Ground plate of a wafer lift stage. Heights are from the bench, radii and angles from the lift axis (+x is 0°).
- Bench: three pressed bushes, 10.04 outside, at (−75, −60), (75, −60), (0, 100).
- Ball nuts at radius 83.5, 90/210/330°: 9.97 tails down to height 5.5, free to centre by 0.15. Their holders rest at height 12, with M3 threads 9.3 to each side. Up to 415 N each.
- Guide posts at the same angles: 17.9 wide, radius 65–73, feet at height 8, M3 threads at radius 69.5, ±5.
- The body stops at 24.3 going down; three M4 screws, 85 out along the nuts' angles and 17.5 to the left, stop it going up.
- Sensor flags screw to a flat face at radius 79, 131°, heights 18 and 22.2, with M2 screws −6.9, 2.6 and 12.1 to the left.
- Three lift sensors sit in the body above. A key reaches their M2 screws from under the plate, 67 out along 131° and −11.5, −2 and 7.5 to the left.
- Three 4 mm tubes run in from 255° to a turning coil, 47 across, on the axis. A 6 mm hose joins from 55° and goes on as a fourth 4 mm tube, each on an M5 barb. A ring, 72 across, holds the tubes down; four M3 screws fix it to the top face at radius 31, 90° apart from 65° on.
- Clean, dry room; 200 a year.

Nuts, guides and lower stop must keep their places to one another, so I mill them into one piece of 6061. The plate is 12 mm thick. A 3 mm wall rises from it to 24.3 and stops the body, and it thickens at 131° into the pad for the flags.

The nut holes are 10.3, which leaves the 9.97 tails 0.16 all round to find their screws. The post pockets are 18 wide and 4 deep: they place the posts within 0.1 sideways and square them within 0.7°, and 4.5 mm remains under the screw heads.

The bore is 50, clear of the 47 mm coil. The three tubes share a way 13 wide and 4.2 deep, so they lie below the top face. The hose ends in a port on the ear's flank, and a narrower, deeper way goes on from there.

The third bench point sets the ear, which ends at 110 and leaves 5 mm beyond the bush hole.

The model, in CadQuery:

```python
"""Base."""

import math
import cadquery as cq

PITCH = {2: 0.4, 3: 0.5, 4: 0.7, 5: 0.8, 6: 1, 8: 1.25}
CORE = {2: 1.6, 3: 2.5, 4: 3.3, 5: 4.2, 6: 5, 8: 6.8}  # tap drills
CLEAR = {2: 2.4, 3: 3.4, 4: 4.5, 5: 5.5, 6: 6.6}
SINK = {2: 4.2, 3: 6, 4: 8, 5: 10.2, 6: 11}  # counterbores
CORNER, SMALL_CORNER = 3.2, 2.2  # inside corners for 6 and 4 mm cutters
RIM_R, BORE_D = 93, 50
LIMIT = 5.3  # from home to each end of run, where a sensor trips; the working travel is 5
STROKE = LIMIT + 0.4  # from home to each stop; a stop from 10 mm/s at 125 mm/s2 fits in between
STATIONS = (90, 210, 330)  # a ball screw and a guide at each
SCREW_R = 83.5
BASE_T, BODY_Z = 12, 30
EAR_TIP, EAR_ANGLE = 110, 55  # the ear's flanks touch the rim at this angle
BASE_FRONT, BASE_SHOULDER, BASE_FRONT_X = -70, -58.5, 85
FEET = ((-75, -60), (75, -60), (0, 100))
BUSH_D = 10
WALL_IN, WALL_OUT, WALL_TOP = 72, 75, BODY_Z - STROKE  # its top is the lower stop
WALL_ARCS = ((-20, 59), (100, 200))
KEY_HOLE = 4.5  # under each lift sensor's screw
TUBE_WAY_ANGLE = 255
TUBE_WAY_T = 17.5
TUBE_WAY_W = 13
TUBE_WAY_Z = 7.8
HOSE_WAY_T, HOSE_WAY_W, HOSE_WAY_Z, HOSE_PORT_Z = 16, 7, 3.7, 6
PORT_WINDOW, PORT_WINDOW_W = (66, 83), 16  # the hose ends on the ear's flank, and a tube goes on from this window
GUARD_SCREW_R = 31
GUARD_FIRST = 65
GUARD_THREAD = 6
LOCK_Z, LOCK_WAYS, LOCK_THREAD, LOCK_ENTRY_D = 8, (55, 210, 0), 15, 5  # set screws that lock the ball nuts
HOLDER_SINK, POST_SINK = 7, 3.5
STOP_R = 85
STOP_T = 17.5
HOLDER_SCREW = 9.3
NUT_HOLE = 10.3  # nut and holder float until the screw has centred them
POST_R = 66
POST_T = 7
POST_W = 18
POST_Z = 8
POST_SCREW = 5
POST_POCKET = (56.5, 75.3)
FLAG_ANGLE, PAD_R, PAD_W = 131, 79, 31
FLAG_AT = (-11.5, -2, 7.5)
FLAG_SLOT_Y = 4.6
FLAG_SCREWS = (18, 22.2)
FORK_R = 62
FORK_HOLE = 5
TOP = cq.Workplane("XY", origin=(0, 0, BASE_T))
UNDER = cq.Workplane(cq.Plane(origin=(0, 0, 0), xDir=(1, 0, 0), normal=(0, 0, -1)))


def polar(angle, r, t=0):
    """The point r out along a direction and t to its left."""
    c, s = math.cos(math.radians(angle)), math.sin(math.radians(angle))
    return r * c - t * s, r * s + t * c


def facing(angle, point, z=0):
    """A workplane that looks out along a direction, with x to its left and y up."""
    return cq.Workplane(cq.Plane(origin=(*point, z), xDir=(*polar(angle, 0, 1), 0), normal=(*polar(angle, 1), 0)))


def pitch_circle(r, count, first=0):
    return [polar(first + 360 * k / count, r) for k in range(count)]


def sector(start, end, inner, outer, height):
    middle = (start + end) / 2
    return (
        cq.Workplane("XY")
        .moveTo(*polar(start, inner))
        .threePointArc(polar(middle, inner), polar(end, inner))
        .lineTo(*polar(end, outer))
        .threePointArc(polar(middle, outer), polar(start, outer))
        .close()
        .extrude(height)
    )


def from_under(points):
    return [(x, -y) for x, y in points]


def tapped_hole(size, depth):
    """A blind thread, drilled three pitches deeper."""
    return CORE[size], size, depth, depth + 3 * PITCH[size]


def screw_hole(size, sink, depth):
    return CLEAR[size], SINK[size], sink, depth


def pocket(angle, x0, x1, t, width, r, floor):
    """A pocket from its floor up to the top of the plate, along a direction and t to its left."""
    return (
        cq.Workplane("XY", origin=(0, 0, floor))
        .center((x0 + x1) / 2, t)
        .rect(x1 - x0, width)
        .extrude(BASE_T - floor)
        .edges("|Z")
        .fillet(r)
        .rotate((0, 0, 0), (0, 0, 1), angle)
    )


SCREW_AT = [polar(a, SCREW_R) for a in STATIONS]
HOLDER_SCREW_AT = [polar(a, SCREW_R, t) for a in STATIONS for t in (-HOLDER_SCREW, HOLDER_SCREW)]
POST_SCREW_AT = [polar(a, POST_R + POST_T / 2, t) for a in STATIONS for t in (-POST_SCREW, POST_SCREW)]
STOP_AT = [polar(a, STOP_R, STOP_T) for a in STATIONS]
GUARD_SCREW_AT = pitch_circle(GUARD_SCREW_R, 4, GUARD_FIRST)
FORK_SCREW_AT = [polar(FLAG_ANGLE, FORK_R + FORK_HOLE, t) for t in FLAG_AT]
FLAG_SCREW_AT = [(t + FLAG_SLOT_Y, z) for t in FLAG_AT for z in FLAG_SCREWS]


def base_plate():
    touch = polar(EAR_ANGLE, RIM_R)
    tip = touch[0] - (EAR_TIP - touch[1]) * math.tan(math.radians(EAR_ANGLE))
    return (
        cq.Workplane("XY")
        .moveTo(0, BASE_FRONT)
        .lineTo(BASE_FRONT_X, BASE_FRONT)
        .lineTo(RIM_R, BASE_SHOULDER)
        .lineTo(RIM_R, 0)
        .threePointArc(polar(EAR_ANGLE / 2, RIM_R), touch)
        .lineTo(tip, EAR_TIP)
        .lineTo(0, EAR_TIP)
        .mirrorY()
        .extrude(BASE_T)
    )


def base_wall():
    first, second = [sector(*arc, WALL_IN, WALL_OUT, WALL_TOP) for arc in WALL_ARCS]
    pad = (  # pad for the flags
        cq.Workplane("XY")
        .center((WALL_IN + 0.5 + PAD_R) / 2, 0)
        .rect(PAD_R - WALL_IN - 0.5, PAD_W)
        .extrude(WALL_TOP)
        .rotate((0, 0, 0), (0, 0, 1), FLAG_ANGLE)
    )
    second = second.union(pad)
    corners = [
        second.edges(cq.selectors.NearestToPointSelector((*polar(FLAG_ANGLE, WALL_IN + 1, t), WALL_TOP / 2))).val()
        for t in (-PAD_W / 2, PAD_W / 2)
    ]
    return first.union(second.newObject(corners).fillet(CORNER))


def post_pocket(angle):
    return pocket(angle, *POST_POCKET, 0, POST_W, SMALL_CORNER, POST_Z)


def tube_way():
    return pocket(TUBE_WAY_ANGLE, -CORNER, RIM_R, TUBE_WAY_T, TUBE_WAY_W, CORNER, TUBE_WAY_Z)


def hose_way():
    return pocket(EAR_ANGLE, 0, PORT_WINDOW[0] + 2 * CORNER, HOSE_WAY_T, HOSE_WAY_W, CORNER, HOSE_WAY_Z)


def port_window():
    return pocket(EAR_ANGLE, *PORT_WINDOW, HOSE_WAY_T, PORT_WINDOW_W, CORNER, 0)


base = base_plate().union(base_wall())
base = base.copyWorkplane(TOP).pushPoints([(0, 0)]).hole(BORE_D)
for way in (tube_way(), hose_way(), port_window()):
    base = base.cut(way)

hose_port = facing(EAR_ANGLE, polar(EAR_ANGLE, PORT_WINDOW[1], HOSE_WAY_T), HOSE_PORT_Z).circle(5 / 2).extrude(RIM_R)
base = base.cut(hose_port)

base = base.copyWorkplane(TOP).pushPoints(GUARD_SCREW_AT).cboreHole(*tapped_hole(3, GUARD_THREAD))
for angle in STATIONS:
    base = base.cut(post_pocket(angle))

for points, diameter in ((FEET, BUSH_D), (SCREW_AT, NUT_HOLE), (STOP_AT, 4), (FORK_SCREW_AT, KEY_HOLE)):
    base = base.copyWorkplane(TOP).pushPoints(points).hole(diameter)

base = base.copyWorkplane(UNDER).pushPoints(from_under(HOLDER_SCREW_AT)).cboreHole(*screw_hole(3, HOLDER_SINK, BASE_T))
base = base.copyWorkplane(UNDER).pushPoints(from_under(POST_SCREW_AT)).cboreHole(*screw_hole(3, POST_SINK, POST_Z))

for (x, y), way in zip(SCREW_AT, LOCK_WAYS):
    dx, dy = polar(way, LOCK_THREAD)
    thread = facing(way, (x, y), LOCK_Z).circle(4 / 2).extrude(LOCK_THREAD)
    entry = facing(way, (x + dx, y + dy), LOCK_Z).circle(LOCK_ENTRY_D / 2).extrude(LOCK_THREAD)
    base = base.cut(thread).cut(entry)

base = base.copyWorkplane(facing(FLAG_ANGLE, polar(FLAG_ANGLE, PAD_R))).pushPoints(FLAG_SCREW_AT).hole(2, 10)

result = base
```
